On the electronics shelf of a transfer switch, wires run between two power supplies at the rear and the boards at the front. Some carry 400 V, others 24 V. We need one part that keeps them in order and apart. In mm: x from the middle, y back from the unit's face, z up from the shelf.

- Seat: a flat strip from y 142, where a board ends, to y 164, where the shelf slopes down. It has M4 threads at x −170, 0 and 170, y 153.
- The supplies begin at y 200. The shelf's side flanges are at x ±211.
- Mains bundles up to 6.8 thick and 24 V bundles up to 4.8 run along x. They must not touch each other.
- Bundles up to 9.4 thick cross from rear to front, at places settled during wiring.
- A flat cable up to 19 wide crosses at x 52.5.
- Standard cable ties hold the bundles.
- Yearly need: 1,000.

An upright steel web sorts the wires: mains behind it, 24 V in front. Folding its two edges opposite ways makes a Z, 404 mm long and 24 mm high, and both flanges find a use.

The lower flange points forward, 18 mm deep, and fits the flat strip with three M4 screws. The upper one points to the rear, over the slope, and forms a bridge for the bundles that cross. It is 18 mm deep, so a stick-on clamp for the flat cable fits on it too.

The web has nine pairs of 8 × 3 mm slots, 40 mm apart. A tie goes through both slots of a pair, round the 5 mm strip between them, and holds a bundle that runs along the rail. The upper flange has forty slots at 10 mm pitch, turned the other way for crossing bundles, so the fitter can tie one almost anywhere.

With so many slots and no tool to pay for, laser cutting suits 1,000 a year. The sheet is 1.5 mm galvanised steel, bent twice.

CAD program (FreeCAD, mm):

```python
"""Tie rail. A Z: mains wires are tied behind its web, 24 V wires in front, and crossing bundles on top.

Here y = 0 is the rear face of the web, which stands 163 behind the unit's face; x and z are as in the brief.
"""

import FreeCAD as App
import Part
from FreeCAD import Vector

CLEAR = {2.5: 2.9, 3: 3.4, 4: 4.5, 5: 5.5, 6: 6.6, 8: 8.4, 10: 11, 12: 13.5}
T = 1.5  # sheet; its cut edges are brushed, and drawn square
R = 1.5  # inside bend radius
FLANGE = 18
SIDE_SCREW = 10
RAIL_L = 404
RAIL_H = 24
RAIL_SCREW_X = (-170, 0, 170)
RAIL_SLOT, RAIL_BAR, RAIL_PITCH, RAIL_SLOTS = (8, 3), 5, 40, 9  # pairs of slots in the web, for ties along the rail
COMB_W, COMB_Y, COMB_PITCH, COMB_SLOTS = 18, 9, 10, 40  # slots in its top flange, for ties across it


def bend(shape, corners, radius):
    """Round the edges that run along the rail through the (y, z) corners."""
    middles = [Vector(0, y, z) for y, z in corners]
    edges = [e for e in shape.Edges if any(e.CenterOfMass.distanceToPoint(m) < 1e-4 for m in middles)]
    return shape.makeFillet(radius, edges)


def slot(length, width, depth=T):
    """A round-ended slot along x, centred on the origin and rising along z."""
    r = width / 2
    a = length / 2 - r
    outline = Part.Wire([
        Part.LineSegment(Vector(-a, -r, 0), Vector(a, -r, 0)).toShape(),
        Part.Arc(Vector(a, -r, 0), Vector(a + r, 0, 0), Vector(a, r, 0)).toShape(),
        Part.LineSegment(Vector(a, r, 0), Vector(-a, r, 0)).toShape(),
        Part.Arc(Vector(-a, r, 0), Vector(-a - r, 0, 0), Vector(-a, -r, 0)).toShape(),
    ])
    return Part.Face(outline).extrude(Vector(0, 0, depth))


section = [
    (-FLANGE, 0), (0, 0), (0, RAIL_H - T), (COMB_W, RAIL_H - T),
    (COMB_W, RAIL_H), (-T, RAIL_H), (-T, T), (-FLANGE, T),
]
points = [Vector(-RAIL_L / 2, y, z) for y, z in section]
rail = Part.Face(Part.makePolygon(points + points[:1])).extrude(Vector(RAIL_L, 0, 0))
rail = bend(rail, [(-T, T), (0, RAIL_H - T)], R)
rail = bend(rail, [(0, 0), (-T, RAIL_H)], R + T)

cutters = []
tie_slot = slot(*RAIL_SLOT)

to_web = App.Rotation(Vector(1, 0, 0), 90)
for i in range(RAIL_SLOTS):
    x = (i - (RAIL_SLOTS - 1) / 2) * RAIL_PITCH
    for side in (-1, 1):
        z = RAIL_H / 2 + side * (RAIL_BAR + RAIL_SLOT[1]) / 2
        cutters.append(tie_slot.transformed(App.Placement(Vector(x, 0, z), to_web).toMatrix()))

crosswise = App.Rotation(Vector(0, 0, 1), 90)
for i in range(COMB_SLOTS):
    x = (i - (COMB_SLOTS - 1) / 2) * COMB_PITCH
    cutters.append(tie_slot.transformed(App.Placement(Vector(x, COMB_Y, RAIL_H - T), crosswise).toMatrix()))

for x in RAIL_SCREW_X:
    cutters.append(Part.makeCylinder(CLEAR[4] / 2, T, Vector(x, -SIDE_SCREW, 0)))

result = rail.cut(cutters)
Part.show(result)
```
